Fixed post on which a robot arm turns. Heights are from the deck that it stands on.

- Deck: 27 mm thick, with a 70 mm centring hole and eight 13 mm holes on a 150 mm circle, reached from below
- Lip seal for a 100 mm shaft, 21 to 31 mm up; its housing turns from 20 mm up, and needs 2 mm of air below it
- Tapered roller bearing, bore 100 mm, 35 to 60 mm up; a loose ring of 100.1 mm bore above it
- At 90 mm: a fixed gear with a 61.97 mm spigot, 5 mm long, eight 13 mm holes on a 79 mm circle and a 6 mm dowel at 39.5 mm radius
- A 48 mm cable tube turns in the middle
- Peak torque 1,340 N m; tilting moment about 1,000 N m
- 100 a year

Everything here is round about one axis, so I turn the post from C45 bar; one hundred a year would not repay a forging die.

A 178 mm flange, 18 mm thick, stands on the deck, and a 69.9 mm spigot centres it. The flange has eight M12 threads, because the screws come from below. It leaves 8 mm of metal outside them.

Above it a 100 mm journal carries seal and bearing in one diameter. The 52 mm bore clears the cable tube by 2 mm all round. At the journal's root, 1,000 N m on a 100/52 mm section gives about 11 MPa, so the bore costs little.

The top has a 62 mm recess for the gear's spigot, eight M12 threads 26 mm deep and the dowel hole. The threads end well above the root, where bending is highest.

CAD program (CadQuery, mm):

```python
"""Waist post. Z counts from the floor: the deck that the post stands on is at 503, and DECK_Z is the top of the housing that turns on it."""

import math
import cadquery as cq


def polar(radius, angle):
    return radius * math.cos(math.radians(angle)), radius * math.sin(math.radians(angle))


def circle_of(count, pitch_d, first=0):
    return [polar(pitch_d / 2, first + 360 * k / count) for k in range(count)]


EDGE = 0.5
PITCH = {3: 0.5, 4: 0.7, 5: 0.8, 6: 1, 8: 1.25, 10: 1.5, 12: 1.75, 16: 2}
DOWEL = (6, 12, 6)
POST_SCREWS = circle_of(8, 150, 22.5)
HUB_FACE = 120
MOTOR_FACE = 230
WHEEL_BORE = 52
WHEEL_PILOT = 62
WHEEL_SCREWS, WHEEL_DOWEL = circle_of(8, 79, 22.5), [(39.5, 0)]
DECK_Z = 703
WAIST_Z = DECK_Z - MOTOR_FACE
WAIST_POST = (498, (69.9, 503), (178, 521), (100, WAIST_Z + HUB_FACE))


def level(z):
    return cq.Workplane("XY", origin=(0, 0, z))


def spun(profile, at):
    """Revolves a (radius, level) profile about the vertical at each place."""
    solid = cq.Workplane("XZ").polyline(profile).close().revolve(360, (0, 0), (0, 1)).val()
    return cq.Workplane("XY").pushPoints(at).eachpoint(lambda loc: solid.moved(loc))


def tapped(d, start, end, at):
    """Blind threads, with the core hole and the drill's point beyond them."""
    core = (d - PITCH[d]) / 2
    floor = end - 2.5 * PITCH[d]
    tip = floor - core * math.tan(math.radians(20))
    return spun([(0, start), (d / 2, start), (d / 2, end), (core, end), (core, floor), (0, tip)], at)


def dowel_holes(face, at, pin=DOWEL):
    """Reamed holes for a dowel's part on one side of a joint, with the drill's run-out beyond them."""
    end, r = face - pin[2], pin[0] / 2
    return spun([(0, face), (r, face), (r, end), (r - 0.1, end), (r - 0.1, end - 1), (0, end - 1 - 0.35 * r)], at)


bottom, (spigot_d, seat), (flange_d, flange_top), (neck_d, top) = WAIST_POST

spigot = level(bottom).circle(spigot_d / 2).extrude(seat - bottom)
flange = level(seat).circle(flange_d / 2).extrude(flange_top - seat).faces("<Z or >Z").edges().chamfer(EDGE)
neck = level(flange_top).circle(neck_d / 2).extrude(top - flange_top)

post = (
    flange.union(spigot)
    .union(neck)
    .cut(level(bottom).circle(WHEEL_BORE / 2).extrude(top - bottom))
    .cut(level(top - 6).circle(WHEEL_PILOT / 2).extrude(6))
)

# a lead-in chamfer on each square outer edge
post = post.faces("<Z or >Z").edges().chamfer(EDGE)
post = (
    post.edges("%CIRCLE")
    .filter(lambda e: abs(e.radius() - WHEEL_BORE / 2) < 1e-3 and abs(e.Center().z - (top - 6)) < 1e-3)
    .chamfer(EDGE)
)

result = (
    post.cut(level(seat).pushPoints(POST_SCREWS).circle(12 / 2).extrude(flange_top - seat))
    .cut(tapped(12, top, top - 26, WHEEL_SCREWS))
    .cut(dowel_holes(top, WHEEL_DOWEL))
)
```
